This deck joins a drone's fuselage to the cargo box below it. Origin midway between the rotors, x left, y aft, in mm; x/y holes are on both sides.

- It covers the box, x ±144, y −377 to 241. The side walls stand on its edges.
- Box dowels, 3 mm: 138.2/−372.2 and 138.2/236.2. They locate across only; the hangers locate lengthwise.
- The box's four corner uprights end under the deck, round the dowels. On the ground the deck rests on them, with at most 147 N of aircraft at rest.
- M3 box hangers: x 139.2, y −216, −70, 76, 222.
- M3 posts: x 139.2, y −200, −82, 66, 186.
- M3 capacitor: 108/−287, 108/−263.
- M4 fuel cell mounts: 103/−200, 103/172.
- M4 front arm member: 112.3/−314.9, 91.6/−361.4.
- Loads: 126 N from the box over eight hangers; 91 N from the fuel cell; 55 N sideways at a dowel.
- Low mass matters. 20 a year.

Everything attached here pulls near the edges, so the plate can be a frame with an open middle. I use 1 mm 7075-T6 sheet, routed in one setting and anodised. It stays flat, because this alloy cracks in tight bends and the walls bring the stiffness.

Six windows with rounded corners take out the middle. Beside the two largest, 30 mm strips remain along the edges for posts and hangers. Cross bars 12 to 14 mm wide between the windows aft of the arm member keep the sides apart.

The dowels stand in slots 3.4 mm wide and 5 mm long. They hold the box sideways but leave it free lengthwise, where the hangers already place it. At 55 N a 3 mm dowel bears on the 1 mm edge with 18 MPa.

Screw holes are 3.4 and 4.5 mm for M3 and M4. A tapered lip runs 18 mm forward of the box.

The model, in CadQuery:

```python
"""Lower deck. It covers the tops of the container's four uprights, and the walls stand on it."""

import math
import cadquery as cq

DIAGONAL, TRACK = 1528, 1090
ROTOR_X, ROTOR_Y = TRACK / 2, math.sqrt(DIAGONAL**2 - TRACK**2) / 2
FRONT_SWEEP = 24
FRONT_REACH = 419  # from the motor's axis to the outer root clamp
CLAMP_SPAN = 66
HALF, FRONT, REAR = 144, -377, 241
PANEL = 0.8
DECK, WALL, BAR, POST_T = 1, 0.8, 8, 6
INNER = HALF - WALL
LIP_X = 90
LIP_Y = -395
POST_X, HANGER_X = INNER - BAR / 2, HALF - PANEL - BAR / 2
POST_YS = (-200, -82, 186)
WALL_POST_Y = 66
HANGER_YS = tuple(-216 + 146 * k for k in range(4))
M3_HOLE = 3.4
M4_HOLE = 4.5
ANGLE_WALL = 1
BOX_X = HALF - PANEL
BLOCK_X, BLOCK_INSET = BOX_X - ANGLE_WALL - BAR / 2, PANEL + ANGLE_WALL + POST_T / 2
DOWEL_SLOT = (5, M3_HOLE)
CLAMP_BOLT = 25.5
DAMPER_X = 103
DAMPER_YS = (POST_YS[0], 172)
CAPACITOR_Y = -275
CAPACITOR_FEET = (108, 12)
SIDES = (1, -1)
ARM = cq.Location((ROTOR_X, -ROTOR_Y, 0), (0, 0, 1), 180 - FRONT_SWEEP)


def both(points):
    """The points, and their mirror images in x."""
    return [(side * x, *rest) for side in SIDES for x, *rest in points]


def four(x, y, middle=0.0):
    return both([(x, middle - y), (x, middle + y)])


def clamp_bolts(arm, across=CLAMP_BOLT):
    """In plan: the outer clamp's two bolts, then the inner clamp's."""
    return [
        (arm * cq.Location((FRONT_REACH + step, side * across, 0))).toTuple()[0][:2]
        for step in (0, CLAMP_SPAN)
        for side in SIDES
    ]


def windows(*rows):
    """Cutters for windows (x0, x1, y0, y1, corner radius)."""
    cutters = cq.Workplane("XY")
    for x0, x1, y0, y1, radius in rows:
        cutters = cutters.add(
            cq.Workplane("XY")
            .center((x0 + x1) / 2, (y0 + y1) / 2)
            .rect(x1 - x0, y1 - y0)
            .extrude(DECK)
            .edges("|Z")
            .fillet(radius)
        )
    return cutters.combine()


def symmetric(half):
    """An anticlockwise outline from its corners at +x."""
    return list(half) + [(-x, y) for x, y in half[::-1]]


def on_deck(arm):
    return both([p for p in clamp_bolts(arm) if p[0] < INNER])


POSTS = both([(POST_X, y) for y in POST_YS])
WALL_POSTS = both([(POST_X, WALL_POST_Y)])
HANGERS = both([(HANGER_X, y) for y in HANGER_YS])
BLOCKS = both([(BLOCK_X, FRONT + BLOCK_INSET)]) + both([(BLOCK_X, REAR - BLOCK_INSET)])
CELL_FEET = both([(DAMPER_X, y) for y in DAMPER_YS])
CAPACITOR_SCREWS = four(*CAPACITOR_FEET, CAPACITOR_Y)

outline = symmetric([(LIP_X, LIP_Y), (LIP_X + 10, FRONT), (HALF, FRONT), (HALF, REAR)])
lightening = windows(
    (-92, 92, -304, -256, 14),
    (-84, 84, -244, -186, 16),
    (-114, 114, -172, -20, 24),
    (-114, 114, -6, 134, 24),
    (-84, 84, 148, 222, 16),
    (-78, 78, -354, -322, 10),
)

# A routed plate; its inside corners keep a radius.
plate = (
    cq.Workplane("XY")
    .polyline(outline)
    .close()
    .extrude(DECK)
    .edges("|Z")
    .filter(lambda e: abs(abs(e.Center().x) - (LIP_X + 10)) < 0.01)
    .fillet(2.0)
    .cut(lightening)
)

result = (
    plate.faces(">Z")
    .workplane(origin=(0, 0, 0))
    .pushPoints(POSTS + WALL_POSTS + HANGERS + CAPACITOR_SCREWS)
    .hole(M3_HOLE)
    .pushPoints(CELL_FEET + on_deck(ARM))
    .hole(M4_HOLE)
    # the container's dowels are held across the aircraft and free along it
    .pushPoints(BLOCKS)
    .slot2D(*DOWEL_SLOT, 90)
    .cutThruAll()
)
```
